Two video antennas must be carried behind a quadcopter's tail, high and apart. One holder per craft, 200 a year.

Datum: craft's centre, x to the side, y to the tail, z up from the bottom plate's underside. Two 5 mm posts stand at x ±10, y 74.5, between a deck at z 9 and a top plate at z 29. The top plate must clamp on the posts only. It is fitted after the holder, and it ends at y 78.3. The deck ends at y 79. The transmitter's rear face is at y 70.3. The radio receiver's lead also passes between the posts.

The antenna heads are 11 mm across and 11 mm long, on 1.1 mm coax. Each coax ends in a plug 2.8 mm across that must be threaded through from the antenna's end and then led forward to the transmitter. Centres at least 25 mm apart.

Propellers of 130 mm turn at x ±87, y 86, up to z 37; antennas go above that. Crashes are expected.

Splayed stalks with hollow ends suit powder printing, and PA12 is tough enough to be knocked about. It is printed lying, so the layers run along the stalks.

The stalks rise from the tail and lean outward mostly above the propellers. Each ends in a five-sided socket with 1.6 mm walls. The antenna head sits 6 mm below the rim in an 11.4 mm seat, protected by the socket. Head centres come out about 33 mm apart, and their lowest edge is at z 46.

One straight 4 mm bore runs from each seat out through the stalk's foot, so the plug passes without a bend. From there the coax lies in a slit, open below, that leads to an upright channel between the posts.

The lower 9 mm of each sleeve is reamed to 4.95 mm and slit, and grips its post. Above that the bore is 5.3 mm in a closed ring. The sleeves end at z 28.7, so the top plate bears on the posts.

The model, in CadQuery:

```python
"""Antenna holder."""

import math
import cadquery as cq

PLATE_T = 2
ARM_T = 5
POST_L = 20
Z_ARM = PLATE_T
Z_MIDDLE = Z_ARM + ARM_T
Z_DECK = Z_MIDDLE + PLATE_T
Z_TOP = Z_DECK + POST_L
LEAD_IN = 0.4
POST_D = 5
PRINT_PLAY = 0.3
GRIP = 0.05  # a reamed seat in a nylon print is so much smaller than what it grips
SLEEVE_BORE, SLEEVE_SLIT = POST_D - GRIP, 1.2  # slit sleeves spring on to their posts without play
GLUE_GAP = 0.4
REAR_POST = (10, 74.5)
STALK = [((8.2, 84.6, 12), 2.6), ((8.6, 87.6, 20), 5), ((10.6, 94.4, 40), 7.2), ((13.8, 97.4, 49.6), 9.6), ((21.9, 101.8, 63.7), 9.4)]
SOCKET_WALL, SOCKET_DEPTH, SOCKET_RIM = 1.6, 13, 0.5
ANTENNA_D, ANTENNA_L, ANTENNA_SUNK = 11, 11, 6
COAX_WAY, COAX_OUT = 4, (7.4, 85.2, 17)  # one straight bore from the seat out through the stalk's foot passes the antenna's plug
COAX_SLIT = (8.6, 1.6, 9)  # open below: the coax is laid in it, from the bore to the channel
REAR_SLEEVE_D = 7.8
REAR_GRIP_H, REAR_SLIT_H = 9, 10.5  # the sleeve is slit and grips behind the transmitter; above, it is a closed ring
REAR_SLEEVE_TOP = Z_TOP - PRINT_PLAY  # the top plate is clamped on the posts, clear of the print
TAIL_BLOCK = [(0, 74), (10, 74), (10.4, 80, 2), (8.6, 85.6, 2), (8, 90), (0, 90)]
TAIL_SIDE = [(70, Z_DECK), (79, Z_DECK), (89.6, 19.6), (89.6, 24), (85.6, 28), (85.6, 31), (82.6, 32, 1.5), (78.8, 31, 1), (78.8, REAR_SLEEVE_TOP), (70, REAR_SLEEVE_TOP)]
TAIL_CROWN = [(0, Z_DECK), (15, Z_DECK), (15, Z_TOP), (10, Z_TOP), (8, 32.4), (4.6, 32.4), (2, 28.8, 2), (0, 28.8)]  # two lobes and a saddle
LEAD_WAY_W, LEAD_WAY_Y = 9.4, 78.4  # upright channel for the coax and the receiver's lead


def outline(plane, corners):
    """A closed wire of lines and tangent arcs; a corner that lies on a straight run is passed over."""
    points = [cq.Vector(c[0], c[1]) for c in corners]
    turns = []
    for k, (corner, p) in enumerate(zip(corners, points)):
        back, on = (points[k - 1] - p).normalized(), (points[(k + 1) % len(points)] - p).normalized()
        half = back.getAngle(on) / 2
        radius = corner[2] if len(corner) > 2 else 0
        if half < math.pi / 2 - 1e-6:
            reach = radius / math.tan(half)
            turns.append((p + back * reach, p + (back + on).normalized() * (radius / math.sin(half) - radius), p + on * reach, radius))
    wire = cq.Workplane(plane).moveTo(turns[0][0].x, turns[0][0].y)
    for (_, crown, end, radius), following in zip(turns, turns[1:] + turns[:1]):
        if radius:
            wire = wire.threePointArc((crown.x, crown.y), (end.x, end.y))
        wire = wire.lineTo(following[0].x, following[0].y)
    return wire.close()


SOCKET_WAY = (cq.Vector(STALK[-1][0]) - cq.Vector(STALK[-2][0])).normalized()


def stalk_plane(centre):
    return cq.Plane(origin=centre, xDir=cq.Vector(0, 1, 0).cross(SOCKET_WAY), normal=SOCKET_WAY)


def pentagon(centre, radius):
    corners = [(radius * math.cos(math.radians(72 * k)), radius * math.sin(math.radians(72 * k)), radius / 10) for k in range(5)]
    return outline(stalk_plane(centre), corners)


*neck, (mouth, radius) = STALK
mouth = cq.Vector(mouth)
ANTENNA_SEAT = mouth - SOCKET_WAY * (ANTENNA_SUNK + ANTENNA_L)
COAX_RUN = ANTENNA_SEAT - cq.Vector(COAX_OUT)

sections = [*neck, (mouth - SOCKET_WAY * SOCKET_RIM, radius), (mouth, radius - SOCKET_RIM)]
stalk = cq.Solid.makeLoft([pentagon(centre, r).val() for centre, r in sections], True)

# The half at x >= 0
holder = (
    outline(cq.Plane.XY(origin=(0, 0, Z_DECK)), TAIL_BLOCK)
    .extrude(POST_L + 5)
    .union(cq.Workplane("XY", origin=(*REAR_POST, Z_DECK)).circle(REAR_SLEEVE_D / 2).extrude(POST_L + 5))
    .intersect(outline("YZ", TAIL_SIDE).extrude(20, both=True))
    .intersect(outline("XZ", TAIL_CROWN).extrude(-100))
    .union(cq.Workplane(obj=stalk))
)

# Socket, antenna seat and the coax's way out
socket = pentagon(mouth + SOCKET_WAY, radius - SOCKET_WALL / math.cos(math.radians(36))).extrude(-SOCKET_DEPTH - 1)
seat = cq.Workplane(stalk_plane(ANTENNA_SEAT)).circle((ANTENNA_D + GLUE_GAP) / 2).extrude(ANTENNA_L)
coax_bore = (
    cq.Workplane(cq.Plane(origin=COAX_OUT, normal=COAX_RUN))
    .circle(COAX_WAY / 2)
    .extrude(COAX_RUN.Length + COAX_WAY / 2, both=True)
)
coax_slit = cq.Workplane(
    cq.Plane(origin=(0, LEAD_WAY_Y, Z_DECK), xDir=(COAX_OUT[0], COAX_OUT[1] - LEAD_WAY_Y, 0), normal=(0, 0, 1))
).box(*COAX_SLIT, centered=(False, True, False))
lead_way = (
    cq.Workplane("XY", origin=(0, REAR_POST[1], Z_DECK))
    .slot2D(2 * (LEAD_WAY_Y - REAR_POST[1]) + LEAD_WAY_W, LEAD_WAY_W, 90)
    .extrude(POST_L + 5)
)
holder = holder.cut(socket).cut(seat).cut(coax_bore).cut(coax_slit).cut(lead_way)

# Rear sleeve: a bore with a lead-in at its foot, a wider bore above, and the slit
r = SLEEVE_BORE / 2
sleeve_bore = (
    cq.Workplane("XZ", origin=(*REAR_POST, Z_DECK))
    .polyline([(0, 0), (r + LEAD_IN, 0), (r, LEAD_IN), (r, REAR_GRIP_H), (0, REAR_GRIP_H)])
    .close()
    .revolve(360, (0, 0, 0), (0, 1, 0))
)
upper_bore = (
    cq.Workplane("XY", origin=(*REAR_POST, Z_DECK + REAR_GRIP_H))
    .circle((POST_D + PRINT_PLAY) / 2)
    .extrude(POST_L - REAR_GRIP_H)
)
sleeve_slit = cq.Workplane("XY", origin=(REAR_POST[0], REAR_POST[1] - POST_D / 2, Z_DECK)).box(
    SLEEVE_SLIT, POST_D, REAR_SLIT_H, centered=(True, True, False)
)
holder = holder.cut(sleeve_bore).cut(upper_bore).cut(sleeve_slit)

result = holder.mirror("YZ", union=True)
```
